An encoder disc has to run true on the rear end of a motor shaft, and this piece holds it there. Distances run rearward from the shaft's shoulder.

- Shaft: 5.98 mm stub, 6.1 mm long, behind an 8.5 mm shoulder; a flat 2.5 mm from the axis covers its last 5 mm
- Disc: 41 mm across, 10 mm bore, 0.3 mm thick, edges chamfered 0.12 mm, bonded on; its front face must lie at 0.3
- The sensor reads that front face at a radius of 19 mm, and bears 0.38 mm of sideways error in all
- A housing wall stands at 6.9
- Fitted by hand without measuring, and removable
- Speed: 2,000 rpm
- 20,000 a year

Height and centring must come from the piece itself, since nobody measures at the bench. Turning gives both, and 6061-T6 is light and cuts cleanly.

The hub's front face stops on the shaft's shoulder. The disc's seat lies 0.6 mm behind it, so a 0.3 mm disc puts its front face at 0.3. The pilot is 9.96 mm in the disc's 10 mm bore, and the 6 mm bore fits the 5.98 mm stub. Together they allow 0.03 mm of sideways error.

The pilot's root has a radius of 0.1 mm at most, so the finishing tool's nose may be no rounder. That clears the disc's 0.12 mm chamfer wherever the disc lies in its play, and the disc reaches its seat. A 0.2 mm radius would hold a centred disc 0.01 mm off, and could hold one that lies off centre up to 0.08 mm off on one side.

A 22 mm flange, 1 mm thick, gives the bond about 300 mm² and stays clear of the track. Behind it a 13 mm boss, 4.5 mm long, takes an M3 set screw at half its length, over the shaft's flat. A 4 mm screw then ends flush with the boss.

The whole hub is 6.1 mm long and ends level with the shaft, 0.8 mm from the wall.

The model, in build123d:

```python
"""Encoder hub. z = 0 is its rear end and z runs forward; the shaft's shoulder lies at z = 6.1."""

import math
from build123d import *

SMALL_LEAD = 0.3
HUB_D, HUB_BORE, HUB_L = 13, 6, 4.5
HUB_FLANGE_D, HUB_FLANGE_T = 22, 1
HUB_PILOT_D, HUB_PILOT_H = 9.96, 0.6
HUB_ROOT_R = 0.1  # at most; clears the disc's chamfer of 0.12


def bent(points, radii):
    """Lines and arcs through the points; the first and the last are ends."""
    points, edges = [Vector(p) for p in points], []
    here = points[0]
    for before, corner, after, radius in zip(points, points[1:], points[2:], radii):
        a, b = (before - corner).normalized(), (after - corner).normalized()
        half = math.radians(a.get_angle(b)) / 2
        start = corner + a * (radius / math.tan(half))
        if (start - here).length > 1e-6:
            edges.append(Edge.make_line(here, start))
        here = corner + b * (radius / math.tan(half))
        if radius:
            edges.append(Edge.make_three_point_arc(start, corner + (a + b).normalized() * (radius / math.sin(half) - radius), here))
    return edges + ([Edge.make_line(here, points[-1])] if (points[-1] - here).length > 1e-6 else [])


def outline(corners):
    """A face from corners (x, y) or (x, y, radius)."""
    points = [Vector(c[0], c[1]) for c in corners]
    radii = [c[2] if len(c) > 2 else 0 for c in corners]
    edges = bent([points[-1], *points, points[0]], radii)
    a, b = edges[-1] @ 0, edges[0] @ 1
    face = Face(Wire(edges[1:-1] + ([Edge.make_line(a, b)] if (a - b).length > 1e-6 else [])))
    return face if face.normal_at().Z > 0 else -face


def spun(corners):
    """The solid of a section of (radius, z) corners about the z axis."""
    return Solid.revolve(Plane.XZ * outline(corners), 360, Axis.Z)


bore, face, c = HUB_BORE / 2, HUB_L + HUB_FLANGE_T, SMALL_LEAD
with BuildPart() as hub:
    add(spun([(bore + c, 0), (HUB_D / 2 - c, 0), (HUB_D / 2, c), (HUB_D / 2, HUB_L, 0.2), (HUB_FLANGE_D / 2, HUB_L), (HUB_FLANGE_D / 2, face),
              (HUB_PILOT_D / 2, face, HUB_ROOT_R), (HUB_PILOT_D / 2, face + HUB_PILOT_H - c), (HUB_PILOT_D / 2 - c, face + HUB_PILOT_H),
              (bore + c, face + HUB_PILOT_H), (bore, face + HUB_PILOT_H - c), (bore, c)]))
    with BuildSketch(Plane.XZ):
        with Locations((0, HUB_L / 2)):
            Circle(1.5)
    extrude(amount=HUB_D, mode=Mode.SUBTRACT)

result = hub.part
```
